This link joins a welding robot's shoulder to its elbow, whose parallel axis is 585 mm up. The shoulder reducer's Ø140 output has six M14 threads on Ø92 and a Ø8 pin hole 52 mm below its axis; the elbow's Ø105 output, 18 mm further toward the robot's middle, has six M10 on Ø72 and a pin hole 42 mm above its axis. On both, the threads stand in threes, fore and aft, 36° apart, round an open Ø20 bore with the reducer's grease behind it. From the shoulder axis and face, M8 crush buffers sit back to back 123 mm up and 26 mm inward (21 kN), M6 ones 492 mm up and 40 mm inward (10 kN), and conduit holders with M6 screws 54 mm apart go outside at 132 and 422 mm; a wire feeder swings closely over the shoulder buffers. Some 48 kg hangs beyond the elbow, centred 118 mm inward, a hard stop brings 2.6 kN m, and we build 300 a year in a dusty welding shop.

The load hangs beside the link, so it twists as well as bends: 48 kg x 9.81 x 0.148 m = 70 N m. A closed box resists this best. I cast it hollow in ductile iron, which also takes the blows on the buffer lugs.

Between the hubs the box is about 106 x 72 mm with 8 mm walls. The full 2.6 kN m would bend it to about 45 MPa. A scoop in the outer side of each hub gives a straight way to the reducer screws, whose heads sit on webs of 20 and 16 mm.

Each output enters a 3 mm recess that centres it, and a pin clocks it. Both recesses and pin holes are cut in one set-up, since they decide how parallel the axes are.

The shoulder lug is 26 mm thick and sees about 90 MPa in a crash. Its upper inner corner is bevelled 13 x 15 mm to let the feeder pass.

CAD program (CadQuery, mm):

```python
"""Lower arm, upright. The origin is on the shoulder axis (J2), in the robot's middle plane.
Z runs up to the elbow axis (J3), x forward and y inward; the face of the shoulder's output is at y = -118."""

import math
import cadquery as cq

ARM_LENGTH = 585  # J2 to J3
DRAFT = 1.5  # degrees, on castings
STOCK = 3  # on cast faces that are machined
LEAD = 0.5  # lead-in chamfer of bores and spigots
POINT = 140  # drill point, degrees
PITCH = {10: 1.5}
CLEAR = {10: 11, 14: 15.5}


def polar(radius, degrees):
    return radius * math.cos(math.radians(degrees)), radius * math.sin(math.radians(degrees))


def oblong(u0, u1, v0, v1, r):
    return [(u0, v0, r), (u1, v0, r), (u1, v1, r), (u0, v1, r)]


def side(y, x=0, z=0):
    """A workplane that looks outward, along -y, with u along x and v along z."""
    return cq.Workplane("XZ", origin=(x, y, z))


def outline(workplane, points):
    """A closed wire within rounded corners (u, v, radius)."""
    corners = [cq.Vector(u, v) for u, v, _ in points]
    for k, (_, _, r) in enumerate(points):
        at = corners[k]
        a, b = (corners[k - 1] - at).normalized(), (corners[(k + 1) % len(points)] - at).normalized()
        half = a.getAngle(b) / 2
        start, end = at + a * (r / math.tan(half)), at + b * (r / math.tan(half))
        middle = at + (a + b).normalized() * (r / math.sin(half) - r)
        workplane = workplane.lineTo(start.x, start.y) if k else workplane.moveTo(start.x, start.y)
        workplane = workplane.threePointArc((middle.x, middle.y), (end.x, end.y))
    return workplane.close()


def spin(profile, z):
    """Revolves corners (radius, y) about the line along y at height z."""
    return cq.Workplane("XY", origin=(0, 0, z)).polyline(profile).close().revolve(360, (0, 0, 0), (0, 1, 0))


def point_height(d):
    return d / 2 / math.tan(math.radians(POINT / 2))


ZERO_GAUGE = 6  # each axis has a notch in both of its links; at its zero, a stepped gauge of this thickness enters both


def section(x, y0, y1, z0, z1, n, slope):
    """The outline across X at x; n: 2 an ellipse, 6 nearly square. Both halves lean in from the parting at z = 0."""
    y, half, edges = (y0 + y1) / 2, (y1 - y0) / 2, []
    for high in (z1, z0):
        lean = min(slope * abs(high), 0.6 * half)
        turns = [k * math.pi / 400 for k in range(401)]
        rise = [abs(math.sin(t)) ** (2 / n) if 0 < k < 400 else 0 for k, t in enumerate(turns)]
        fine = [cq.Vector(x, y + (half - lean * r) * math.copysign(abs(math.cos(t)) ** (2 / n), math.cos(t)), high * r) for t, r in zip(turns, rise)]
        run = [0]
        for a, b in zip(fine, fine[1:]):
            run.append(run[-1] + (b - a).Length)
        points = [fine[0]]
        for k in range(1, 16):
            s = run[-1] * k / 16
            i = sum(length <= s for length in run) - 1
            points.append(fine[i] + (fine[i + 1] - fine[i]) * ((s - run[i]) / (run[i + 1] - run[i])))
        points.append(fine[-1])
        ways = [cq.Vector(0, -lean, way * high).normalized() * (run[-1] / 16) for way in (1, -1)]
        edges.append(cq.Edge.makeSpline(points, tangents=ways, parameters=list(range(17)), scale=False))
    return cq.Wire.assembleEdges(edges)


def barrel(x, radius, way, y0, y1, n, fall=0):
    """Rows of a hub about Y at x, from its middle to its tip, which lies toward way; y1 falls toward the tip."""
    return [(x + way * radius * math.cos(math.radians(a)), y0, y1 - fall * math.cos(math.radians(a)), -radius * math.sin(math.radians(a)), radius * math.sin(math.radians(a)), n) for a in (90, 78, 66, 54, 42, 30, 19, 9)][::way]


def even(rows):
    """Rows at even steps, on curves that pass through the given ones and never overshoot them."""
    steps = [math.hypot(b[0] - a[0], max(abs(v - u) for u, v in zip(a[1:5], b[1:5]))) for a, b in zip(rows, rows[1:])]
    rates = [[(v - u) / h for u, v in zip(a, b)] for a, b, h in zip(rows, rows[1:], steps)]
    slopes = [rates[0], *([2 * p * q / (p + q) if p * q > 0 else 0 for p, q in zip(a, b)] for a, b in zip(rates, rates[1:])), rates[-1]]
    out, count = [], min(max(round(sum(steps) / 15), 14), 40)
    for i in range(count):
        s, k = i * sum(steps) / (count - 1), 0
        while k < len(steps) - 1 and s > steps[k]:
            s, k = s - steps[k], k + 1
        t, h = s / steps[k], steps[k]
        out.append([(1 + 2 * t) * (1 - t) ** 2 * a + t * (1 - t) ** 2 * h * p + t * t * (3 - 2 * t) * b + t * t * (t - 1) * h * q for a, b, p, q in zip(rows[k], rows[k + 1], slopes[k], slopes[k + 1])])
    return out


def flow(rows, plane):
    """Lofts a smooth body along the plane's X through rows (x, y0, y1, z0, z1, n); the mould opens along its Z."""
    wires = [section(*row, math.tan(math.radians(DRAFT))).moved(plane.location) for row in even(rows)]
    return cq.Workplane(obj=cq.Solid.makeLoft(wires))


class Cycloid:
    """Heights run from the face that the case's flange seats on, toward the output."""

    def __init__(self, output_d, output, output_circle):
        self.output_d = output_d
        self.output = output
        self.output_bolts = [polar(output_circle / 2, a + b) for a in (0, 180) for b in (-36, 0, 36)]
        self.dowel = output_circle / 2 + 6


SHOULDER_REDUCER = Cycloid(140, 46, 92)  # two-stage cycloidal reducer RV-80N 1:129
ELBOW_REDUCER = Cycloid(105, 40, 72)  # two-stage cycloidal reducer RV-20E 1:121
OUTPUT_PILOT = 3  # depth of the recess that takes its output
OUTPUT_SEAL = (30, 2.5)  # O-ring round the output's bore, inside its bolts
DOWEL = 8
PLUG = 10  # thread of the grease plugs


class Buffer:
    """A crush buffer: aluminium honeycomb between a steel disc with a stud and a polyurethane pad. It gives way at an even 21 MPa over 70% of the honeycomb's height.
    One is screwed into each flank of a cast lug. It bears a drive's peak torque unharmed, and is renewed after a crash."""

    def __init__(self, d, screw):
        self.d = d
        self.screw = screw


BUFFER, J3_BUFFER = Buffer(36, 8), Buffer(25, 6)
J2_SEAT = -72
J2_OUTPUT = J2_SEAT - SHOULDER_REDUCER.output
HOLDER_PITCH = 54
J3_SEAT = -60
J3_OUTPUT = J3_SEAT - ELBOW_REDUCER.output
ARM_ROWS = cq.Plane(origin=(0, 0, 0), xDir=(0, 0, 1), normal=(1, 0, 0))
ARM_SKIN = [*barrel(0, 88, -1, 110, 166, 5, 16), (45, 110, 174, -79, 80, 5), (110, 112, 183, -60, 69, 5), (200, 113, 184, -46, 63, 5), (300, 112, 184, -44, 62, 5), (400, 108, 180, -47, 62, 5), (460, 103, 174, -54, 63, 5), (530, 95, 156, -66, 68, 5), *barrel(ARM_LENGTH, 73, 1, 92, 141, 5, 12)]
ARM_TUNNEL = [(66, 138, 160, -34, 34, 3), (90, 132, 169, -45, 49, 4), (135, 130, 175, -46, 57, 4.5), (200, 121, 176, -38, 55, 4.5), (300, 120, 176, -36, 54, 4.5), (400, 116, 172, -39, 54, 4.5), (450, 113, 166, -43, 52, 4.5), (490, 114, 155, -40, 43, 4), (520, 120, 145, -28, 28, 3)]
J2_WEB, J3_WEB = 20, 16  # under the bolt heads
ARM_SCOOPS = [(0, 72, 108, 42, -J2_OUTPUT + J2_WEB + STOCK), (ARM_LENGTH, 58, 452, 36, -J3_OUTPUT + J3_WEB + STOCK)]  # hub, its radius, far end, half width there, floor
HOLDERS, HOLDER_AHEAD = [(132, 182), (422, 178)], 8  # up the arm, and out to the pad
J2_BUFFER_R, J2_BUFFER_Y, J2_LUG_HALF, J2_LUG_END = 123, -92, 13, -73  # the lugs that carry the buffers
J3_BUFFER_R, J3_BUFFER_Y, J3_LUG_HALF, J3_LUG_END = 93, -78, 11, -64
J2_LUG_BEVEL = (13, 15)  # up the arm, and outward: it lets the feeder's shoulder pass the lug, up to J3's stop


def arm_outside():
    body = flow(ARM_SKIN, ARM_ROWS)
    for up, out in HOLDERS:
        for height in (HOLDER_AHEAD + 38, HOLDER_AHEAD - 38):
            boss = outline(cq.Workplane(ARM_ROWS), oblong(up - 15, up + 15, out - 18, out + 4, 3))
            body = body.union(boss.extrude(height, taper=DRAFT))
    for up, buffer, end, half, root, bevel in (
        (J2_BUFFER_R, BUFFER, J2_LUG_END, J2_LUG_HALF, 120, J2_LUG_BEVEL),
        (ARM_LENGTH - J3_BUFFER_R, J3_BUFFER, J3_LUG_END, J3_LUG_HALF, 108, None),
    ):
        first, (u, v, r), *rest = oblong(up - 0.58 * buffer.d, up + 0.58 * buffer.d, -end, root, 3)
        corner = [(u - bevel[0], v, r), (u, v + bevel[1], r)] if bevel else [(u, v, r)]
        for height in (half, -half):
            lug = outline(cq.Workplane(ARM_ROWS), [first, *corner, *rest])
            body = body.union(lug.extrude(height, taper=DRAFT))
    return body


def arm_rooms():
    """One core: the tunnel, and a scoop at each hub that runs out into a print."""
    room = flow(ARM_TUNNEL, ARM_ROWS)
    for hub, r, end, half, floor in ARM_SCOOPS:
        way = 1 if end > hub else -1
        lean = math.atan2(abs(end - hub), half) - math.acos(r / math.hypot(half, end - hub))
        corner = r * (1 + math.sin(lean)) / math.cos(lean)
        scoop = (
            outline(side(-floor), [(corner, hub - way * r, r), (half, end, 14), (0, end + way * 2, 100), (-half, end, 14), (-corner, hub - way * r, r)])
            .extrude(235 - floor)
            .faces(">Y").edges().fillet(6)
        )
        room = room.union(scoop)
    return room


def machine_hub(arm, z, reducer, output, web, screw, face_d, floor_d, dowel_z):
    """Cuts the seat of a reducer's output, and the floor, bolts, dowel and plug behind it."""
    # face, pilot and the groove for the O-ring
    face, pilot = output + OUTPUT_PILOT, reducer.output_d / 2
    bore, cord = OUTPUT_SEAL
    inner, outer, depth = bore / 2, bore / 2 + cord * 1.4, cord * 0.8
    arm = arm.cut(spin([
        (0, face + 6), (face_d / 2, face + 6), (face_d / 2, face),
        (pilot + LEAD, face), (pilot, face - LEAD), (pilot, output),
        (outer, output), (outer, output - depth), (inner, output - depth), (inner, output), (0, output),
    ], z))

    floor = side(output - web, z=z)
    arm = arm.cut(floor.circle(floor_d / 2).extrude(STOCK + 3))
    arm = arm.cut(floor.pushPoints(reducer.output_bolts).circle(CLEAR[screw] / 2).extrude(-web))
    arm = arm.cut(floor.circle(PLUG / 2).extrude(-web))

    end = output - 10 - 0.6
    return arm.cut(spin([(0, output), (DOWEL / 2, output), (DOWEL / 2, end), (0, end - point_height(DOWEL - 0.15))], dowel_z))


def machine_lug(arm, z, y, half, screw, end, notch_z, notch_length):
    """Cuts the thread of the buffers and the zero notch into a lug."""
    arm = arm.cut(cq.Workplane("YZ", origin=(0, y, z)).circle(screw / 2).extrude(half, both=True))
    return arm.cut(side(end, z=notch_z).rect(ZERO_GAUGE, notch_length).extrude(4).edges("|Y").fillet(2.5))


def make_lower_arm():
    arm = arm_outside().cut(arm_rooms())

    arm = machine_hub(arm, 0, SHOULDER_REDUCER, J2_OUTPUT, J2_WEB, 14, 200, 120, -SHOULDER_REDUCER.dowel)
    arm = machine_lug(arm, J2_BUFFER_R, J2_BUFFER_Y, J2_LUG_HALF, BUFFER.screw, J2_LUG_END, J2_BUFFER_R - 11, 22)

    arm = machine_hub(arm, ARM_LENGTH, ELBOW_REDUCER, J3_OUTPUT, J3_WEB, 10, 154, 94, ARM_LENGTH + ELBOW_REDUCER.dowel)
    arm = machine_lug(arm, ARM_LENGTH - J3_BUFFER_R, J3_BUFFER_Y, J3_LUG_HALF, J3_BUFFER.screw, J3_LUG_END, ARM_LENGTH - J3_BUFFER_R + 9, 18)

    # seats an eye bolt DIN 580 M10 that hoists the bare arm only, 25 kg, and is then plugged
    seat, drill = -112, PLUG - PITCH[PLUG]
    thread_end = seat + 19
    drill_end = thread_end + 3 * PITCH[PLUG]
    arm = arm.cut(spin([
        (0, seat - 8), (13, seat - 8), (13, seat), (PLUG / 2, seat), (PLUG / 2, thread_end),
        (drill / 2, thread_end), (drill / 2, drill_end), (0, drill_end + point_height(drill)),
    ], ARM_LENGTH - J3_BUFFER_R))

    # hold the J3 end while it is milled, and drain the scoop
    arm = arm.cut(side(-128, z=470).pushPoints([(-22, 0), (22, 0)]).circle(8.5 / 2).extrude(-32))

    for up, out in HOLDERS:
        pad = side(-out, HOLDER_AHEAD, up)
        arm = arm.cut(pad.rect(96, 40).extrude(8).edges("|Y").fillet(10))
        arm = arm.cut(pad.pushPoints([(-HOLDER_PITCH / 2, 0), (HOLDER_PITCH / 2, 0)]).circle(6 / 2).extrude(-16))
    return arm


result = make_lower_arm()
```
